- Hard core of a rotating side brush under a robot vacuum cleaner. It passes torque from the spindle to three soft arms.
- Heights are from the floor. The spindle is a hexagon, 5 mm across flats at z 14.3; its draft narrows it to 4.87 mm at its end at z 8. A thread-forming 2.2 mm screw enters it from below; its head is 4.2 mm across and 1.8 mm high.
- A felt ring, 1 mm thick, lies between this part and the gearbox at z 14.3.
- The arms are TPU, moulded round this part between z 5 and z 7.2; their boss has a radius of 12 mm.
- Nothing hard may be lower than z 5.
- Torque: 0.03 N m steady, 0.08 N m at peak, at 150 rpm.
- Owners take the brush off for cleaning.
- 100,000 a year.

TPU will be moulded round this hub, so it must stay firm in the hot melt and keep its hexagon true through many removals. PA6 melts at about 220 °C and is tough; I mould it.

The hub is a boss 9.6 mm across, from z 5 to z 13.3, where the felt begins. Its hexagonal socket is 5.12 mm across flats at the mouth and narrows with the spindle, to 5.01 mm at z 8. The play is 0.14 mm all the way, so it slides on by hand, and at least 1.7 mm of wall remains at the corners. Below the spindle a 1.2 mm web takes the screw. The head sits in a 6 mm recess and ends flush at z 5.

TPU alone might slip round a smooth boss. Six keys, 3 mm wide and 1.1 mm high, therefore reach out to radius 7.5 mm. At peak they share 0.08 N m / 6.1 mm = 13 N, about 2 N each, or 0.7 MPa on the soft material.

The model, in FreeCAD:

```python
"""Brush hub."""

import math
import FreeCAD as App
import Part
from FreeCAD import Vector

DEEP_DRAFT = 0.6
SMALL_CLEAR = 2.5
HEX_PLAY = 0.12
BOX_NOSE_Z = 14.3
BRUSH_HEX = 5
SPINDLE_Z = 8
BRUSH_HUB_Z = (5, 7.2)
FELT_T = 1
BRUSH_CORE_D = 9.6
BRUSH_KEY_R = 7.5
BRUSH_MID_Z = sum(BRUSH_HUB_Z) / 2


def tan(degrees):
    return math.tan(math.radians(degrees))


def hexagon(across, z):
    r = across / 2 / math.cos(math.radians(30))
    points = [
        Vector(r * math.cos(math.radians(a)), r * math.sin(math.radians(a)), z)
        for a in range(0, 360, 60)
    ]
    return Part.makePolygon(points + points[:1])


def bore(d, z0, z1):
    return Part.makeCylinder(d / 2, z1 - z0, Vector(0, 0, z0))


def brush_core():
    """The outside of the hard hub: a boss with six keys, which the arms are moulded over."""
    z0 = BRUSH_HUB_Z[0]
    height = BOX_NOSE_Z - FELT_T - z0
    boss = Part.makeCone(
        BRUSH_CORE_D / 2,
        BRUSH_CORE_D / 2 - height * tan(DEEP_DRAFT),
        height,
        Vector(0, 0, z0),
    )
    key = Part.makeBox(BRUSH_KEY_R, 3, BRUSH_MID_Z - z0, Vector(0, -1.5, z0))
    keys = [key.rotated(Vector(0, 0, 0), Vector(0, 0, 1), 30 + 60 * i) for i in range(6)]
    return boss.multiFuse(keys).removeSplitter()


hex_top = BOX_NOSE_Z - FELT_T
hex_across = BRUSH_HEX + HEX_PLAY
hex_narrowing = 2 * (hex_top - SPINDLE_Z) * tan(DEEP_DRAFT)
socket = Part.makeLoft(
    [hexagon(hex_across - hex_narrowing, SPINDLE_Z), hexagon(hex_across, hex_top)],
    True,
    True,
)

hub = brush_core()
hub = hub.cut(socket)
hub = hub.cut(bore(6, BRUSH_HUB_Z[0], SPINDLE_Z - 1.2))
hub = hub.cut(bore(SMALL_CLEAR, BRUSH_HUB_Z[0], SPINDLE_Z))

result = hub.removeSplitter()
Part.show(result)
```
